A toy's walking gearbox has a slipping clutch between its first wheel and the next stage. The inner half of that clutch is needed. It takes the torque from the wheel's spring noses and passes it on by gear teeth.

- Turns free on a fixed 2 mm steel shaft at about 2,200 rpm, greased.
- Along the shaft, from a support face at 0: the room ends at 7.0 mm. The support face has a recess 4.4 mm across and 0.5 mm deep.
- From 0.2 to 3.2 mm: the first wheel, with a 5.8 mm bore. Two opposite noses reach in to a radius of 2.45 mm; each has a 0.4 mm flat tip and 45 degree flanks.
- From 3.6 to 6.6 mm: the driven wheel, module 0.6, 36 teeth, 20 degrees, profile shift -0.3, on a shaft 14.5 mm away. The ratio is 3:1.
- Torque: up to 20 N mm, either way, when it slips.
- Yearly need: 200,000.

One piece does both jobs: a drum for the noses and a pinion for the next wheel. Acetal suits a gear that runs on steel and a drum that spring noses ride over. It is moulded with the gate on the drum's end, where any stub turns inside the recess.

The drum is 5.6 mm across and 3 mm long, 0.2 mm under the wheel's bore. It has six notches, 0.35 mm deep with 45 degree ramps on both sides, so it slips the same in either direction. An even number lets both opposite noses drop in together.

The ratio fixes 12 teeth. So few would be undercut, so I shift the profile by +0.3, which also matches the wheel's -0.3. At 20 N mm the tooth force is 20 / 3.6 = 5.6 N, light for teeth of this size. The teeth are 3.6 mm long and stand out beyond the drum, and so form the shoulder that keeps the wheel in place. The bore is 2.15 mm. The whole length of 6.6 mm leaves 0.4 mm of end play.

The part in build123d (millimetres):

```python
"""Walk clutch pinion. Z runs along the shaft from the drum's end, which lies 0.2 mm off the support face when the end play is shared evenly."""

import math
from build123d import *

DRAFT = 1.0
COVE = 0.8
SHAFT_RUN = 2.15
LEAD_IN = 0.3  # at the mouth of a bore
WALK_M = 0.6
PINION_TEETH = 12
WHEEL_TEETH = 36
SHIFT = 0.3
THINNING = 0.05
END_PLAY = 0.2
WALK_FACE = 3
WALK_STEP = 3.4
CLUTCH_R = 2.8
NOTCHES = 6
NOTCH_DEPTH = 0.35


def taper(length, draft=DRAFT):
    return abs(length) * math.tan(math.radians(draft))


def turned(point, angle, about=(0, 0)):
    c, s = math.cos(math.radians(angle)), math.sin(math.radians(angle))
    return about[0] + point[0] * c - point[1] * s, about[1] + point[0] * s + point[1] * c


def oblong(x0, y0, x1, y1, r=0):
    return [(x0, y0, r), (x1, y0, r), (x1, y1, r), (x0, y1, r)]


def contour(corners, z=0, inset=0, least=0):
    """The closed outline through corners (x, y, radius), moved inward by inset; outer corners have a radius of least or more."""
    if sum(a[0] * b[1] - a[1] * b[0] for a, b in zip(corners, corners[1:] + corners[:1])) < 0:
        corners = corners[::-1]
    count, points = len(corners), [Vector(c[0], c[1], z) for c in corners]
    ways = [(points[(k + 1) % count] - points[k]) for k in range(count)]
    units = [w.normalized() for w in ways]
    bends = [math.atan2(units[k - 1].cross(units[k]).Z, units[k - 1].dot(units[k])) for k in range(count)]
    radii = [max(c[2] if len(c) > 2 else 0, least * (b > 0)) for c, b in zip(corners, bends)]
    legs = [r * math.tan(abs(b) / 2) for r, b in zip(radii, bends)]
    room = [min(1, (ways[k].length - 0.1) / max(legs[k] + legs[(k + 1) % count], 1e-9)) for k in range(count)]
    runs = []
    for k, bend in enumerate(bends):
        before, after = units[k - 1], units[k]
        inward = (Vector(-before.Y, before.X) + Vector(-after.Y, after.X)).normalized()
        corner = points[k] + inward * (inset / math.cos(bend / 2))
        r = radii[k] and max(radii[k] * min(room[k - 1], room[k]) - math.copysign(1, bend) * inset, 0.2)
        leg, sag = r * math.tan(abs(bend) / 2), math.copysign(r / math.cos(bend / 2) - r, bend)
        runs.append((corner - before * leg, corner + inward * sag, corner + after * leg) if r else (corner,))
    edges = []
    for run, following in zip(runs, runs[1:] + runs[:1]):
        edges += [Edge.make_three_point_arc(*run)] if len(run) == 3 else []
        edges.append(Edge.make_line(run[-1], following[0]))
    return Wire(edges)


def end_rounded(solid, z, radius):
    return solid.fillet(radius, [e for e in solid.edges() if all(abs((e @ t).Z - z) < 1e-4 for t in (0, 0.4, 1))]) if radius else solid


def footed(solid, z):
    """A post or rib, with its foot rounded into the face at this height."""
    if z is None:
        return solid
    box = solid.bounding_box()
    ground = slab(oblong(box.min.X - 3, box.min.Y - 3, box.max.X + 3, box.max.Y + 3), z, z + math.copysign(9, z - box.center().Z), 0)
    both = (solid + ground).solid()
    roots = [e for wire in both.faces().filter_by(Plane.XY).sort_by_distance((box.min.X - 2, box.min.Y - 2, z))[0].inner_wires() for e in wire.edges()]
    return (both.fillet(COVE, roots) - ground).solid()


def slab(corners, z0, z1, draft=DRAFT, edge=0, inset=0, on=Plane.XY, foot=None):
    """An outline drawn out from z0 to z1, narrowing by its draft; edge rounds the far rim, and foot is the height of the face that it is rounded into."""
    lean = taper(z1 - z0, draft)
    least = edge and edge + inset + lean + 0.15
    return on * footed(end_rounded(Solid.make_loft([contour(corners, z0, inset, least), contour(corners, z1, inset + lean, least)], ruled=True), z1, edge), foot)


def stub(at, d, z0, z1, draft=DRAFT, edge=0, on=Plane.XY, foot=None):
    """A round pin from z0 to z1, narrowing by its draft."""
    base = Plane((*at, z0), x_dir=(0.6, 0.8, 0), z_dir=(0, 0, z1 - z0))
    solid = Solid.make_cone(d / 2, d / 2 - taper(z1 - z0, draft), abs(z1 - z0), base) if draft else Solid.make_cylinder(d / 2, abs(z1 - z0), base)
    return on * footed(end_rounded(solid, z1, edge), foot)


def pocket(*outline, **how):
    add(slab(*outline, **how), mode=Mode.SUBTRACT)


def posts(places, *size, **how):
    add([stub(at, *size, **how) for at in places])


def holes(places, *size, **how):
    add([stub(at, *size, **how) for at in places], mode=Mode.SUBTRACT)


def lead_ins(places, d, mouth, way, size=LEAD_IN):
    """Chamfers the mouths of holes that run up (way 1) or down from there."""
    holes(places, d + 2 * size, mouth, mouth + way * (size + 0.1), 45)


def toothing(module, count, shift, inside=False):
    """An involute gear's outline, 20 degrees, with a tooth on +x; inside: the hole of an internal gear."""
    pitch, angle = module * count / 2, math.radians(20)
    base, tip, root = pitch * math.cos(angle), pitch + module * (shift + (1.25 if inside else 1)), pitch + module * (shift - (1 if inside else 1.25))
    tip -= 0.15 * module * (count < 10)  # so few teeth would come to a point
    involute = lambda a: math.tan(a) - a
    half = lambda r: math.degrees((math.pi / 2 + 2 * shift * math.tan(angle)) / count + (1 if inside else -1) * THINNING / (2 * pitch) + involute(angle) - involute(math.acos(min(base / r, 1))))
    start = max(base, root)
    flank = [start, (start + tip) / 2, tip]
    edges = []
    for k in range(count):
        at = lambda r, side, tooth=k: Vector(*turned((r, 0), 360 * tooth / count + side * half(r)))
        edges += [Edge.make_line(at(root, -1), at(start, -1))] if start > root else []
        edges += [Edge.make_three_point_arc(*(at(r, -1) for r in flank)), Edge.make_line(at(tip, -1), at(tip, 1)), Edge.make_three_point_arc(*(at(r, 1) for r in flank[::-1]))]
        edges += [Edge.make_line(at(start, 1), at(root, 1))] if start > root else []
        edges.append(Edge.make_line(at(root, 1), at(root, -1, k + 1)))
    return Face(Wire(edges))


def teeth(module, count, z0, z1, **how):
    shift = SHIFT if count != WHEEL_TEETH else -SHIFT
    extrude(Pos(0, 0, z0) * toothing(module, count, shift, bool(how)), z1 - z0, dir=(0, 0, 1), **how)


ORIGIN = [(0, 0)]


def spun(corners, angle, about=(0, 0)):
    return [(*turned(c, angle, about), *c[2:]) for c in corners]


def notch(out):
    """A ramp of 45 degrees on each side, from the clutch's drum out to this radius, on +y."""
    foot = CLUTCH_R - NOTCH_DEPTH
    return [(-0.2, foot), (0.2, foot), (0.2 + out - foot, out), (foot - 0.2 - out, out)]


module = WALK_M
face = WALK_FACE
step = WALK_STEP

with BuildPart() as pinion:
    posts(ORIGIN, 2 * CLUTCH_R, 0, face, 0)
    for k in range(NOTCHES):
        pocket(spun(notch(CLUTCH_R + 0.5), 360 * k / NOTCHES), 0, face, 0)
    teeth(module, PINION_TEETH, face, face + step + END_PLAY)
    holes(ORIGIN, SHAFT_RUN, 0, face + step + END_PLAY, 0)
    lead_ins(ORIGIN, SHAFT_RUN, face + step + END_PLAY, -1)

result = pinion.part
```
